The cable conduit of a welding robot has to be held well out from the turning column, so that it clears the swinging arm. With one of the column's two M6 threads as origin, the other lies at (0, −30) mm and the conduit clamp's M6 stud, 8 mm long, must stand at (−112, 62) mm, pointing down from the clamp above it; the column's flat pad reaches to x = −12 mm on that side. About 1 kg of conduit hangs there, but allow 100 N for a snag or a hand, in a workshop with spatter; 400 a year.

Pad and clamp both face up, so a flat cantilever does the job without a bend. I cut it by laser from 8 mm S235 plate, drill it and powder coat it with the seats masked.

The 8 mm thickness is set by the clamp's stud: the plate is tapped M6 and takes its full length, so no nut is needed underneath. The bar is 50 mm wide at the pad and along its diagonal. At the pad's edge 100 N acts on a 100 mm lever, and 10,000 / (50 × 8² / 6) = 19 MPa is far below yield. Two 6.6 mm holes, 30 mm apart, keep the bar from turning. The corners have an 8 mm radius, since people reach past it.

CAD program (CadQuery, mm):

```python
"""Outrigger, in the robot's coordinates: the column thread that the brief takes as origin is at (-140, 8), and the pad's face at z = 270."""

import cadquery as cq

CLEAR = {3: 3.4, 4: 4.5, 5: 5.5, 6: 6.6, 8: 9, 10: 11, 16: 18}
OUTRIGGER_Z, OUTRIGGER_T, OUTRIGGER_SCREWS = 270, 8, [(-140, 8), (-140, -22)]  # seat of the conduit outrigger
OUTRIGGER_CLAMP = (-252, 70)

bar = (
    cq.Workplane("XY", origin=(0, 0, OUTRIGGER_Z))
    .polyline([(-128, -32), (-128, 18), (-160, 18), (-235, 88), (-270, 88), (-270, 52), (-180, -32)])
    .close()
    .extrude(OUTRIGGER_T)
    .edges("|Z")
    .fillet(8)
)
bar = (
    bar.faces(">Z")
    .workplane(origin=(0, 0, 0))
    .pushPoints(OUTRIGGER_SCREWS)
    .hole(CLEAR[6])
)
bar = (
    bar.faces(">Z")
    .workplane(origin=(0, 0, 0))
    .pushPoints([OUTRIGGER_CLAMP])
    .hole(6)
)

result = bar
```
